The last pinion of a steering servo turns the aluminium output gear, which has 28 teeth of module 0.5 shifted -0.4, on an axis 9.5 mm away; at stall the tangential force is 134 N. Heights are from the end of the bush under it: the output gear's teeth lie from 0.05 to 5.05 mm, and a hardened steel wheel 2 mm thick, pressed on this pinion, lies from 5.35 to 7.35 mm and brings in 0.36 N m through a hole of the pinion's own tooth form, 4.99 mm across the tips (+0.008/0). The pair turns at up to 350 rpm on a fixed, greased pin of 1.98 mm, and the next gear rests on top from 7.42 mm. Plan for 30,000 a year.

This is the most heavily loaded pinion of the train, so it is case-hardened 16MnCr5, turned, reamed and hobbed. The centres give 2 x 9.5/0.5 - 28 = 10 teeth. So few would be badly undercut by the hob; a shift of +0.4 all but avoids that, since 10 teeth need (17 - 10)/17 = 0.41. It also leaves 1.07 mm of steel between the tooth roots and the 2 mm bore.

The full teeth are 5.28 mm long and cover almost the whole output face. Above them the same teeth are turned down to a 5 mm stub, which takes the wheel's torque on its flanks. The stub is ground, and an undercut at its foot lets the wheel seat on the shoulder.

The bore runs through all 7.28 mm. That length resists the tilt caused by two meshes pushing at different heights.

The model, in CadQuery:

```python
"""Fourth pinion, from its own underside up: z = 0 lies 0.07 above the end of the bush."""

import math
import cadquery as cq

UPPER_SEAM = 11.1
COUNT, MODULE = 10, 0.5
PRESSURE_ANGLE, SHIFT = 20, 0.4  # pinions are shifted out, wheels in
BACKLASH = 0.02  # of the mesh, half off each gear
WHEEL_FACE = 2
WHEEL_GAP, END_PLAY = 0.3, 0.07  # wheels that overlap stay further apart than they float; three end gaps in each stack
EDGE, LEAD_IN = 0.1, 0.15
RELIEF_W, RELIEF_DEPTH = 0.25, 0.1  # undercut at the foot of each stub, so that the wheel goes home
CENTRE_BORE = 2  # of gears and bushes alike
SHORT_BUSH_L = 1.3
LONG_BUSH_L = 2.6
BUSH_PROUD = 0.15
MOTOR_FACE_Z = 15.2
TOWER_TOP = MOTOR_FACE_Z + SHORT_BUSH_L - BUSH_PROUD
CENTRE_SEAT_Z = UPPER_SEAM + BUSH_PROUD - LONG_BUSH_L
WHEEL_Z = TOWER_TOP + WHEEL_GAP - EDGE / 2
GEAR_TOP = WHEEL_Z + WHEEL_FACE
GEAR_Z = CENTRE_SEAT_Z + LONG_BUSH_L + END_PLAY

stub_d = COUNT * MODULE  # a pinion's teeth are turned down to their pitch circle where the wheel sits
tip_d = MODULE * (COUNT + 2 + 2 * SHIFT)


def polar(radius, radians):
    return radius * math.cos(radians), radius * math.sin(radians)


def flank():
    """(radius, half the tooth's angle) at the root and at three points of the involute, the last just beyond the tip."""
    pitch, alpha, outer = MODULE * COUNT / 2, math.radians(PRESSURE_ANGLE), tip_d / 2 + 0.02
    base, root = pitch * math.cos(alpha), pitch - MODULE * (1.25 - SHIFT)
    thickness = MODULE * (math.pi / 2 + 2 * SHIFT * math.tan(alpha)) - BACKLASH / 2

    def half(radius):
        roll = math.acos(min(base / radius, 1))
        return thickness / (2 * pitch) + math.tan(alpha) - alpha - math.tan(roll) + roll

    start = max(base, root)
    return [(r, half(r)) for r in (root, start, (start + outer) / 2, outer)]


def tooth_gaps(length):
    """All gaps of an involute gear that has a tooth on +X."""
    points = flank()
    left = [polar(r, math.pi / COUNT - half) for r, half in points]
    right = [(x, -y) for x, y in left]
    gap = (
        cq.Workplane("XY")
        .moveTo(*left[0])
        .lineTo(*left[1])
        .threePointArc(left[2], left[3])
        .threePointArc((points[3][0], 0), right[3])
        .threePointArc(right[2], right[1])
        .lineTo(*right[0])
        .close()
        .extrude(length)
        .val()
    )
    return (
        cq.Workplane("XY")
        .polarArray(0, 180 / COUNT, 360, COUNT)
        .eachpoint(lambda loc: gap.moved(loc))
    )


def pinion_profile(face, length):
    """(radius, z) of a pinion's blank from its top down: the stub, its undercut, and the full teeth."""
    stub, outer = stub_d / 2, tip_d / 2
    return [(stub - EDGE, length), (stub, length - EDGE), *relief_profile(stub, face), (outer, face), (outer, 0)]


def bore_profile(bore, length):
    """(radius, z) of a bore with a lead-in at each end, from the bottom up."""
    return [(bore / 2 + LEAD_IN, 0), (bore / 2, LEAD_IN), (bore / 2, length - LEAD_IN), (bore / 2 + LEAD_IN, length)]


def relief_profile(radius, z):
    """(radius, z) of the undercut where a seat meets its shoulder, from the seat down."""
    return [(radius, z + RELIEF_W), (radius - RELIEF_DEPTH, z + RELIEF_W - RELIEF_DEPTH), (radius - RELIEF_DEPTH, z)]


length = GEAR_TOP - GEAR_Z
pinion = (
    cq.Workplane("XZ")
    .polyline(pinion_profile(WHEEL_Z - GEAR_Z, length) + bore_profile(CENTRE_BORE, length))
    .close()
    .revolve(360, (0, 0, 0), (0, 1, 0))
    .cut(tooth_gaps(length))
)

result = pinion
```
